We need a lever on the back of a swinging magnet bar, 30,000 a year. A pull rod hooks into it and swings the bar up to drop the scrap.

Datum: the bar's pivot line, at mid-length. The bar's back is flat 1.5 mm steel, 8.2 mm below the pivot line, running from 1 to 23 mm ahead of it. The rod is 4 mm wire lying in the mid-length plane. Its end turns sideways, and the straight part of that hook runs from 4 to 12.5 mm off the plane. The hook's axis must sit level with the pivot line and 27.5 mm ahead of it.

The rod pulls upward and rearward, 39 degrees from vertical, normally with 53 N and with 150 N from a rough hand. As the bar swings 82 degrees the hook turns in the lever. Everything must stay within 33 mm of the pivot line to clear the roof.

With the hook 27.5 mm ahead of the pivots and the rod leaning 39 degrees, the pull acts on an arm of 27.5 x cos 39° = 21.4 mm. The lug only has to hold that point firmly.

It is an angle of 1.5 mm mild steel, blanked and bent once, the same gauge as the bar, so two spot welds join them evenly. The foot is 21 mm long and 12 mm wide and lies within the flat of the back. The upright flange starts 4.5 mm off the mid-plane, just past the wire's bend, and leans forward to the hook.

The hole is 4.3 mm for the 4 mm wire. At 150 N it bears 150 / (4 x 1.5) = 25 MPa. About 2.3 mm of metal surrounds it, and the tip reaches 32 mm from the pivot line, inside the limit. Lug and bar are plated together after welding.

The model, in CadQuery:

```python
"""Lug. Spot welded twice on the carrier's back. The rod pulls further from the pivots than the magnets do.
x runs along the bar from its mid-length, y to the rear and z up; the pivot line lies at y = 1, z = -35."""

import cadquery as cq

HOUSING_H = 57
HOUSING_WALL = 1.3
CARRIER_Y = -11
CARRIER_H = 12.5
CARRIER_T = 1.52
BEND_R = 1.5
LUG_X, LUG_Y, LUG_Z, LUG_R, LUG_HOLE = 4.5, -26.5, -35, 4.5, 4.3
LUG_FOOT_L, LUG_FOOT_W = 21, 12
FLOOR_Z = HOUSING_WALL - HOUSING_H
WEB_Z = FLOOR_Z + CARRIER_H
LUG_BASE_Z = WEB_Z + CARRIER_T + BEND_R
LUG = [(CARRIER_Y - LUG_FOOT_L / 2, LUG_BASE_Z, 0), (LUG_Y - LUG_R, LUG_Z - LUG_R, 3.5), (LUG_Y - LUG_R, LUG_Z + LUG_R, 3.5),
       (LUG_Y + LUG_R, LUG_Z + LUG_R, 4), (CARRIER_Y + LUG_FOOT_L / 2, LUG_BASE_Z + 2, 1), (CARRIER_Y + LUG_FOOT_L / 2, LUG_BASE_Z, 0)]


def upright(corners, x, z, hole_at, hole_d):
    """A flange with a hole, bent up to stand outside x from a sheet whose top face is at z."""
    flange = (
        cq.Workplane("YZ", origin=(x, 0, 0))
        .polyline([c[:2] for c in corners]).close()
        .moveTo(*hole_at).circle(hole_d / 2)
        .extrude(CARRIER_T)
    )
    for cy, cz, r in corners:
        if r:
            corner = cq.selectors.NearestToPointSelector((x + CARRIER_T / 2, cy, cz))
            flange = flange.edges("|X").edges(corner).fillet(r)
    bend = (
        cq.Workplane("XY", origin=(0, 0, z + BEND_R))
        .moveTo(x, corners[0][0])
        .rect(CARRIER_T, corners[-1][0] - corners[0][0], centered=False)
        .revolve(90, (x - BEND_R, 0, 0), (x - BEND_R, 1, 0))
    )
    return flange.union(bend)


foot = (
    cq.Workplane("XY", origin=(LUG_X - BEND_R - LUG_FOOT_W, CARRIER_Y, WEB_Z))
    .box(LUG_FOOT_W, LUG_FOOT_L, CARRIER_T, centered=(False, True, False))
    .edges("|Z and <X").fillet(1)
)
lug = foot.union(upright(LUG, LUG_X, WEB_Z + CARRIER_T, (LUG_Y, LUG_Z), LUG_HOLE))

result = lug
```
